- Job: holds the rear cover of an underwater drone; undone by hand at each battery change, often with cold, wet fingers.
- Datum: the cover's seat for the head, z outwards.
- The seat lies in a round pocket 36 across; a hole of 14.1 runs inwards from it.
- Thread to enter: M10 × 1.5 in an anodised aluminium closure, its mouth at z = −28, 10.5 deep. The closure seals the battery, so its thread must outlive this part.
- Load: about 1 N m by hand.
- Sea water and sand, then dried without rinsing.
- 400 a year.

If one thread must fail, it has to be this one. Acetal can't strip anodised aluminium, can't corrode in it and doesn't seize with salt. One newton metre pulls the screw with about 1 / (0.2 × 0.010) = 500 N. On the 8 mm neck behind the thread that is 10 MPa, well inside acetal's strength.

The tip reaches z = −37.5, so 9.5 mm of thread engages and 1 mm stays free at the bottom. The stem is 13 thick and fills most of the cover's hole, which guides the thread to its mouth.

The head is 34 across and 10 high. Two finger pockets, up to 7 deep, leave a 4 mm wing between them to turn it by, inside a 2 mm rim, so nothing sticks out to snag a line. It is turned from bar and the pockets are milled, which needs no mould at 400 a year.

CAD program (build123d, mm):

```python
"""Thumb screw."""

from build123d import *

KNOB_Y, KNOB_D, KNOB_H, KNOB_STEM, KNOB_THREAD, KNOB_RIM, WING = 474, 34, 10, 13, 10, 2, (4, 3)  # the thumb screw's seat, head, stem, thread and rim, and its wing's width and foot
TUBE_END = 440


def outline(points, plane=Plane.XY, radius=0):
    """A closed sketch through points; a point with a third number has a corner of that radius."""
    with BuildSketch(plane) as sketch:
        with BuildLine():
            Polyline([p[:2] for p in points], close=True)
        make_face()
        for p in points:
            if r := p[2] if len(p) > 2 else radius:
                fillet(sketch.vertices().sort_by_distance((*p[:2], 0))[0], r)
    return sketch.sketch


def profile(points):
    """The half section (r, z) of a round piece."""
    return outline(points, Plane.XZ)


KNOB_REACH = KNOB_Y - TUBE_END + 3.5
KNOB_RELIEF = (4, 12 - KNOB_REACH, 15 - KNOB_REACH)
THUMB_SCREW = [(0, -KNOB_REACH), (KNOB_RELIEF[0], -KNOB_REACH), (KNOB_THREAD / 2, 1 - KNOB_REACH), (KNOB_THREAD / 2, KNOB_RELIEF[1]), KNOB_RELIEF[:2], KNOB_RELIEF[::2], (KNOB_STEM / 2, KNOB_RELIEF[2]), (KNOB_STEM / 2, 0),
               (KNOB_D / 2, 0), (KNOB_D / 2, KNOB_H - 3), (KNOB_D / 2 - 6, KNOB_H), (0, KNOB_H)]


def finger_pockets():
    with BuildSketch(Plane.XY.offset(WING[1])) as pockets:
        Circle(KNOB_D / 2 - KNOB_RIM)
        Rectangle(WING[0], KNOB_D, mode=Mode.SUBTRACT)
        fillet([v for v in pockets.vertices() if abs(v.Y) > 1], 3.2)
    return pockets.sketch


with BuildPart() as screw:
    revolve(profile(THUMB_SCREW), Axis.Z)
    extrude(finger_pockets(), amount=KNOB_H, mode=Mode.SUBTRACT)

result = screw.part
```
